Water must not pass between a plug's rigid plastic nose and the cable socket pushed over it, at IP66 and at 2 m depth for 24 h. The seal sits on a D-shaped seat: from the nose axis, a lower half of 10.0 mm radius, and a flat top 5.6 mm up with 3.9 mm corners. The seat is 3.9 mm long between a front shoulder 0.7 mm high and a rear stop. The socket's wall stands 0.9 mm off the seat all round and slides on from the front, 2,000 times. It works from -40 to 105 °C, and users replace it by hand. Yearly need: 50,000.

The socket slides across this seal, so nothing thick may stand above the front shoulder. The band is 0.7 mm thick and lies flush with it; only two round lips, 0.5 mm high and 1.1 mm wide, stand in the socket's way. Together they make 1.2 mm in a 0.9 mm gap, a 25% squeeze. Two lips give a second barrier if dirt lifts one.

The band is 3.1 mm long in a 3.9 mm seat, so the squeezed rubber has room to spread. It is moulded 0.25 mm under the seat all round, which stretches it about 2.7%, and it grips without glue, so a user can change it.

EPDM suits water, weather and the temperature range. The D shape rules out a stock O-ring with an even fit on the flat top, so the seal is compression moulded. The low, round lips strip from the tool, and the parting line lies at the end face, away from them.

The part in CadQuery (millimetres):

```python
"""Nose seal. A D-shaped band with two round lips, at its free size; the origin is in its front face."""

import cadquery as cq

NOSE_R, NOSE_TOP, NOSE_CORNER = 10.7, 6.3, 4.6
SEAL_SINK = SEAL_WALL = 0.7
SEAL_LENGTH, LIP_W, LIP_H, LIP_STARTS = 3.1, 1.1, 0.5, (0.2, 1.8)
SEAL_GRIP = 0.25  # moulded this much under its seat all round, and stretched on


def nose_outline(inset=0):
    r, top, corner = NOSE_R - inset, NOSE_TOP - inset, NOSE_CORNER - inset
    return (
        cq.Workplane("XZ")
        .moveTo(r, 0)
        .lineTo(r, top - corner)
        .tangentArcPoint((r - corner, top), relative=False)
        .lineTo(corner - r, top)
        .tangentArcPoint((-r, top - corner), relative=False)
        .lineTo(-r, 0)
        .threePointArc((0, -r), (r, 0))
        .close()
    )


inset = SEAL_SINK + SEAL_GRIP
inner = NOSE_R - inset
outer = inner + SEAL_WALL

seal = cq.Workplane("XY").moveTo(inner, 0).lineTo(outer, 0)
for start in LIP_STARTS:
    seal = seal.lineTo(outer, start).threePointArc(
        (outer + LIP_H, start + LIP_W / 2), (outer, start + LIP_W)
    )
seal = (
    seal.lineTo(outer, SEAL_LENGTH)
    .lineTo(inner, SEAL_LENGTH)
    .close()
    .sweep(nose_outline(inset), transition="transformed")
)

result = seal
```
